- Ends a drone's landing skid and carries its rubber foot.
- Datum: the skid tube's axis, at the face of the leg joint that the tube comes out of.
- The tube is 14 across and stands out 20. The joint's face is round, 18 across, and this part butts on it at the same height.
- The foot is a round pad, 10 x 3, stuck on. Its centre is 59.5 from the datum and its underside 10 below the axis.
- Landing: up to 160 N upward on one foot.
- Grass, stones and knocks from the front. Overall length up to 80.
- 12,000 a year.

With 160 N on the foot, the part is a short cantilever off the tube's end. PA6-GF30 is stiff and takes knocks, and at 12,000 a year it is moulded.

The tube is glued 20 mm deep in a 14.12 mm bore, which leaves 0.06 mm a side for adhesive. Beyond it a solid 18 mm block would sink and cool slowly. I core it from both sides down to a 2 mm web, which makes an I-beam. Just past the bore the moment is 160 N x 36.5 mm = 5.8 N m, and the section carries it at about 8 MPa.

The foot sits in a 10.4 mm seat, 2 mm deep, so 1 mm of rubber stands out and the seat's wall keeps it from being scraped off sideways. The nose is bevelled below, so that it slides over grass. The part is 72.5 mm long and moulded on its side, with slides for the bore, the seat and a shallow recess on top.

CAD program (CadQuery, mm):

```python
"""Skid end."""

import cadquery as cq

CORNER_R = 0.8
SKID_L = 327
SKID_D = 14
TEE_Y = 76
TEE_L, SKID_BLOCK, SKID_SOCKET = 30, 18, 20
SKID_END_L = SKID_L / 2 - TEE_Y - TEE_L / 2


def pad(w, h, r):
    """A rectangle with round corners."""
    return cq.Sketch().rect(w, h).vertices().fillet(r)


def side_pocket(x, w, h):
    """Cored out toward -y from its floor, whose edge is rounded."""
    return (
        cq.Workplane("XZ", origin=(x, -1, 0))
        .placeSketch(pad(w, h, 2.5))
        .extrude(12, taper=-1.5)
        .faces(">Y")
        .edges()
        .fillet(CORNER_R)
    )


half, tip = SKID_BLOCK / 2, SKID_END_L
end = (
    cq.Workplane("XZ")
    .polyline([(-1, -half), (tip - 3, -half), (tip, 3 - half), (tip, half - 1), (tip - 1, half), (-1, half)])
    .close()
    .extrude(half, both=True, taper=1)
)
end = end.cut(cq.Workplane("XY", origin=(-5, -20, -20)).box(5, 40, 40, centered=False))
end = end.cut(cq.Workplane("YZ").circle((SKID_D + 0.12) / 2).extrude(SKID_SOCKET))

for x, w, h in ((35, 24, 12), (tip - 13, 18, 9)):
    pocket = side_pocket(x, w, h)
    end = end.cut(pocket).cut(pocket.rotate((0, 0, 0), (1, 0, 0), 180))

end = end.cut(
    cq.Workplane("XY", origin=(tip - 16, 0, half - 2)).placeSketch(pad(14, 8, 2)).extrude(3, taper=-2)
)
end = end.cut(cq.Workplane("XY", origin=(tip - 13, 0, 2 - half)).circle(10.4 / 2).extrude(-3))

result = end
```
